We need a carrier for the ceramic ferrule in a fibre-optic plug, 1,000,000 a year. A spring holds it forward against a wall in the housing; that wall is the datum, and all positions are behind it.

- Ferrule: 2.499 mm diameter, rear end at 2.3, with an entry cone opening to 1.3. It must not loosen or turn.
- Housing: round chamber, 4.47 at the wall and widening by 0.5° a side. Square ribs at top and bottom, 0.9 and 1.2 wide, 3.6 between their faces, run back to 4.05.
- Spring: 2.5 inside, 3.5 outside, front end at 3.0, pressing with 8 to 12 N. Its rear seat, at 10.0, has a 2.2 hole.
- Guide tube for fibre and epoxy: 1.35 outside, front end at 5.2, held by this part.

The carrier retreats 1.2 mm and must float freely, yet roll no more than 1° either way. Epoxy cures in it at 120 °C.

The part has to float but not roll, so the clearances settle it. I cold-form and pierce it from C260 brass, then bore the ferrule's seat and saw the notches; nickel plating follows.

- The seat is 2.485 mm, a press fit of 0.014, and the ferrule sits 2.3 mm deep.
- The collar is 4.3 across and 3.0 long, which puts its rear face where the spring starts. It has 0.085 a side in the chamber.
- The notches are 0.96 and 1.26 wide, 0.06 more than the ribs. Roll is 0.03 / 2.1, about 0.8° either way. Unequal widths allow one way in only. Their floors are 3.4 apart, 0.1 clear of each rib.
- The stem is 2.3 across, 0.1 a side inside the spring. It ends at 7.2, so after 1.2 of retreat it is still 1.6 short of the spring's seat.
- The 1.3 bore grips the guide tube by 0.05 over 2.0 mm.

The part in FreeCAD (millimetres):

```python
"""Flange, the ferrule's carrier. It lies along x, rear toward +x; the housing's wall, the brief's datum, is at x = 0.8."""

import FreeCAD as App
import Part
from FreeCAD import Vector

FERRULE_L = 10.5
FERRULE_TIP = -7.3
POLISH_STOCK = 0.1  # what grinding the slope takes off the square end, at the fibre
FERRULE_END = FERRULE_TIP - POLISH_STOCK + FERRULE_L
FRAME_H = 5.6
WALL_END = 0.8
RIB_WIDTHS = (0.9, 1.2)
COLLAR_D, COLLAR_L, SEAT_D = 4.3, 3.0, 2.485
COLLAR_END = WALL_END + COLLAR_L
STEM_D, STEM_END, STEM_BORE = 2.3, 8.0, 1.3
NOTCH_PLAY, NOTCH_GAP = 0.06, 3.4  # on a rib's width; across the notches' floors
EDGE = 0.1


def turned(points):
    """A solid of revolution about x from (x, diameter) points."""
    profile = [Vector(x, d / 2, 0) for x, d in points]
    face = Part.Face(Part.makePolygon(profile + profile[:1]))
    return face.revolve(Vector(0, 0, 0), Vector(1, 0, 0), 360)


def keys(gap, play=0):
    """The housing's two ribs, or the flange's notches for them."""
    height = (FRAME_H - gap) / 2
    return [
        Part.makeBox(COLLAR_L, width + play, height, Vector(WALL_END, -(width + play) / 2, bottom))
        for width, bottom in zip(RIB_WIDTHS, (gap / 2, -FRAME_H / 2))
    ]


flange = turned([
    (WALL_END, SEAT_D + 2 * EDGE),
    (WALL_END, COLLAR_D - 2 * EDGE),
    (WALL_END + EDGE, COLLAR_D),
    (COLLAR_END, COLLAR_D),
    (COLLAR_END, STEM_D),
    (STEM_END, STEM_D),
    (STEM_END, STEM_BORE),
    (FERRULE_END, STEM_BORE),
    (FERRULE_END, SEAT_D),
    (WALL_END + EDGE, SEAT_D),
])
notches = keys(NOTCH_GAP, NOTCH_PLAY)

result = flange.cut(notches).removeSplitter()
Part.show(result)
```
